Under each wing of our drone hangs a boom with a lift motor at either end. Two clamps hold it, 188 apart. Design the anchor inside the wing for the rear clamp: 400 a year, the same left and right.

Datum is the boom's axis under the clamp's middle. The clamp offers a flat pad, 46 wide and 20 long, at height 14. Two M4 screws at ±18.5 across come up through it and reach 8 beyond. Two 3 mm plywood ribs stand on either side, with faces 48 apart; you may put holes in them. The upper skin leaves room to height 36. The lower skin crosses between heights 15 and 20, and is cut out round your anchor.

Each motor thrusts 60 N upward, 372 behind this clamp or 480 ahead of the front one. Either may run alone. The boom comes off for transport, so the threads see regular use.

With only the rear motor running, levers about the front clamp give 60 × 560/188 = 179 N upward here. With only the front one, it is 60 × 480/188 = 153 N downward, or 77 N on each screw.

Both loads must reach the ribs. The block, 47.8 wide, fills the gap between them with a glue line at each end, and two 5 mm pegs a side enter the ribs. Four pegs share 179 N, which is 45 N each, or 3 MPa on the plywood even without glue.

I print it from PA12 powder: pegs and block in one piece, without a tool. It is 24 long and 18 high. Brass M4 inserts, 8 long, sit in its solid ends, because threads in nylon would wear out. The middle carries little, so it is hollowed by 22 × 18 over a 3 mm floor. The hollow is open at the top, where loose powder gets out.

The model, in FreeCAD:

```python
"""Rear hardpoint."""

import FreeCAD as App
import Part
from FreeCAD import Vector

GLUE = 0.1
PLY = 3
BOOM_Z = -28
HARDPOINT_W = 48
HARDPOINT_AHEAD = 12
HARDPOINT_H = 18
PEG_D, PEG_Y, PEG_Z = 5, 6, -2  # two at each end of a hardpoint, in the boom ribs
CLAMP_L = 20
CLAMP_BOLT_X = 18.5
COLLAR_R = 14
DOWN = App.Rotation(Vector(1, 0, 0), 180)


def insert_hole(d, length):
    """Seat of a heat-set insert under the origin, with room for the screw's tip."""
    seat = Part.makeCylinder((d + 1) / 2, length, Vector(0, 0, 0), Vector(0, 0, -1))
    tip = Part.makeCylinder(d / 2 + 0.2, length + 2.5, Vector(0, 0, 0), Vector(0, 0, -1))
    return seat.fuse(tip)


def hardpoint_outline():
    """A hardpoint in plan, about its clamp; the front clamp's is longer, and isn't made here."""
    r = 1.2
    x = HARDPOINT_W / 2 - GLUE - r
    y = HARDPOINT_AHEAD - r
    corners = [
        Part.makeCircle(r, Vector(cx, cy, 0), Vector(0, 0, 1), angle, angle + 90)
        for cx, cy, angle in ((x, y, 0), (-x, y, 90), (-x, -y, 180), (x, -y, 270))
    ]
    edges = []
    for i, corner in enumerate(corners):
        edges.append(Part.makeLine(corners[i - 1].Vertexes[-1].Point, corner.Vertexes[0].Point))
        edges.append(corner)
    return Part.Face(Part.Wire(edges))


def hardpoint():
    """The block that a boom clamp is screwed to, with its pegs; z = 0 is the boom's axis."""
    block = hardpoint_outline().translated(Vector(0, 0, COLLAR_R)).extrude(Vector(0, 0, HARDPOINT_H))
    pocket = Part.makeBox(22, CLAMP_L - 2, HARDPOINT_H, Vector(-11, -(CLAMP_L - 2) / 2, COLLAR_R + 3))
    pegs = [
        Part.makeCylinder(
            PEG_D / 2, PLY,
            Vector(way * (HARDPOINT_W / 2 - GLUE), y, PEG_Z - BOOM_Z),
            Vector(way, 0, 0),
        )
        for way in (-1, 1) for y in (-PEG_Y, PEG_Y)
    ]
    holes = [
        insert_hole(4, 8).transformed(App.Placement(Vector(x, 0, COLLAR_R), DOWN).toMatrix())
        for x in (-CLAMP_BOLT_X, CLAMP_BOLT_X)
    ]
    point = block.cut(pocket).multiFuse(pegs)
    for hole in holes:
        point = point.cut(hole)
    return point.removeSplitter()


result = hardpoint()
Part.show(result)
```
